Anyone must be able to stop a running mower with a slap of the hand, wherever it lands on the key. The key stands in a panel opening of 66.8 x 35.8 mm with 8.4 mm corners; the panel's inner stop face is zero, up positive. The panel's collar ends at about 7.5 mm. Below, an acetal holder guides a round stem in a bore of 9.4 mm, widening upward, from a drained floor at -23 mm to its mouth at 7 mm, and ends the 4 mm stroke with ribs at -5.5 mm. A return spring of 14.5 mm inside diameter surrounds the guide and pushes up. A sensor under the guide reads a disc magnet, 6 x 3 mm, whose lower face must rest at -19 mm. It stands in sun and rain. 20,000 a year.

The danger is a press at one end that tips the key and jams it. A stem guided over 26 mm at rest, pressed 30 mm off centre, jams only when friction exceeds 26 / (2 x 30) = 0.43, which ASA on acetal, at about 0.2 to 0.3, stays below. A long stem is therefore part of the key.

Stem and bore taper alike, so the play stays near 0.5 mm. The key's end can dip by only about 0.6 mm before the stem follows.

The key is moulded in red ASA, which is easy to see and lasts in the sun. Its top stands 7.5 mm above the collar, so it is still proud after the 4 mm stroke. The upper edge is rounded by 3.5 mm for the hand.

A flange 1.6 mm wide round the foot holds it under the panel, meets the ribs at the end of the stroke and hides the gate. The shell is hollow with a 2 mm top, where the spring bears. The stem is cored too, and its tip has a seat for the magnet. At the end of the stroke the magnet is at -19 - 4 = -23 mm, with no gap to the bore's floor, so a stem moulded slightly long would take the slap on its magnet instead of on the ribs. The stem can't be shorter, because the magnet must rest at -19 mm. The holder's designer is therefore asked to take the bore 0.5 mm deeper, to -23.5 mm, which leaves 0.5 mm under the magnet when the flange meets the ribs.

The part in build123d (millimetres):

```python
"""Stop key, about its middle. The panel's inner stop face, zero in the brief, lies at z = 283 (STOP_SEAT) here; up is positive."""

import math
from build123d import *

THIN = 2.0
TAIL_Y = -400
STOP_SIZE = (66, 35, 8)
STOP_TOP = 298
STOP_SEAT = 283
STOP_FLOOR = 261
STOP_FLANGE = 1.5
STOP_TIP = 264
MAGNET, MAGNET_SEAT = (6, 3), 6.1  # disc magnet 6 x 3, with a glue line


def tan(degrees):
    return math.tan(math.radians(degrees))


def oblong(w, h, r, x=0, y=0):
    return [(x + a * w / 2, y + b * h / 2, r) for a, b in ((1, -1), (1, 1), (-1, 1), (-1, -1))]


def inset(corners, d):
    """The outline moved inward by d."""
    out = []
    for before, here, after in zip(corners[-1:] + corners[:-1], corners, corners[1:] + corners[:1]):
        p = Vector(*here[:2])
        a, b = (p - Vector(*before[:2])).normalized(), (Vector(*after[:2]) - p).normalized()
        p += Vector(-a.Y - b.Y, a.X + b.X) * (d / (1 + a.dot(b)))
        out.append((p.X, p.Y, max(here[2] - math.copysign(1, a.cross(b).Z) * d, 0.6) if here[2] else 0))
    return out


def outline(points, radii):
    """A closed wire through points of one plane, with its corners rounded."""
    turns = []
    for before, p, after, r in zip(points[-1:] + points[:-1], points, points[1:] + points[:1], radii):
        a, b = (before - p).normalized(), (after - p).normalized()
        half = math.radians(a.get_angle(b)) / 2
        reach = min(r / math.tan(half), 0.49 * (before - p).length, 0.49 * (after - p).length)
        turns.append((p + a * reach, p + (a + b).normalized() * reach * (1 - math.sin(half)) / math.cos(half), p + b * reach) if r else (p, None, p))
    edges = []
    for (start, middle, end), following in zip(turns, turns[1:] + turns[:1]):
        edges += [Edge.make_three_point_arc(start, middle, end)] if middle is not None else []
        edges.append(Edge.make_line(end, following[0]))
    return Wire(edges)


def height(level, y, x=0):
    z, fall, outward = (*level, 0)[:3] if isinstance(level, tuple) else (level, 0, 0)
    return z - fall * (y - TAIL_Y) - outward * x


def ring(corners, level, d=0, drop=0):
    """A plan laid on a level, d inward and drop lower."""
    corners = inset(corners, d)
    return outline([Vector(x, y, height(level, y, x) - drop) for x, y, r in corners], [c[2] for c in corners])


def skin(*rings):
    """The solid through these rings."""
    return Solid.make_loft(list(rings), ruled=True)


def tapered(corners, z0, z1, draft=0, d=0, at=None):
    """A prism from z0 to z1 that narrows upward by draft (downward if negative); its plan holds at the height "at", or at z0."""
    at = z0 if at is None else at
    return skin(*(ring(corners, z, d + (z - at) * tan(draft)) for z in (z0, z1)))


def peg(x, y, z0, z1, d, draft=0.5):
    """A round peg, d across at z0, that narrows toward z1 (widens if draft is negative)."""
    base = Plane((x, y, z0), z_dir=(0, 0, z1 - z0))
    if not draft:
        return Solid.make_cylinder(d / 2, abs(z1 - z0), base)
    return Solid.make_cone(d / 2, d / 2 - abs(z1 - z0) * tan(draft), abs(z1 - z0), base)


def bore(x, y, z0, z1, d):
    return peg(x, y, z0, z1, d, 0)


def cut(*shapes):
    add(list(shapes), mode=Mode.SUBTRACT)


def stop_key_body():
    plan = oblong(*STOP_SIZE)
    with BuildPart() as body:
        add(tapered(plan, STOP_SEAT, STOP_TOP, 1.2))
        fillet(body.edges().group_by(Axis.Z)[-1], 3.5)
        add(tapered(plan, STOP_SEAT - STOP_FLANGE, STOP_SEAT, 1, -1.6))
    return body.part


plan = oblong(*STOP_SIZE)
with BuildPart() as key:
    add(stop_key_body())
    cut(skin(ring(plan, STOP_SEAT - 2, THIN), ring(plan, STOP_TOP - 3.8, THIN + 0.3), ring(plan, STOP_TOP - THIN, THIN + 2)))
    add(peg(0, 0, STOP_TIP, STOP_TOP - 1, 9, -0.5))
    cut(bore(0, 0, STOP_FLOOR, STOP_TIP + MAGNET[1], MAGNET_SEAT), peg(0, 0, STOP_FLOOR, STOP_TOP - THIN, 5.2))

result = key.part
```
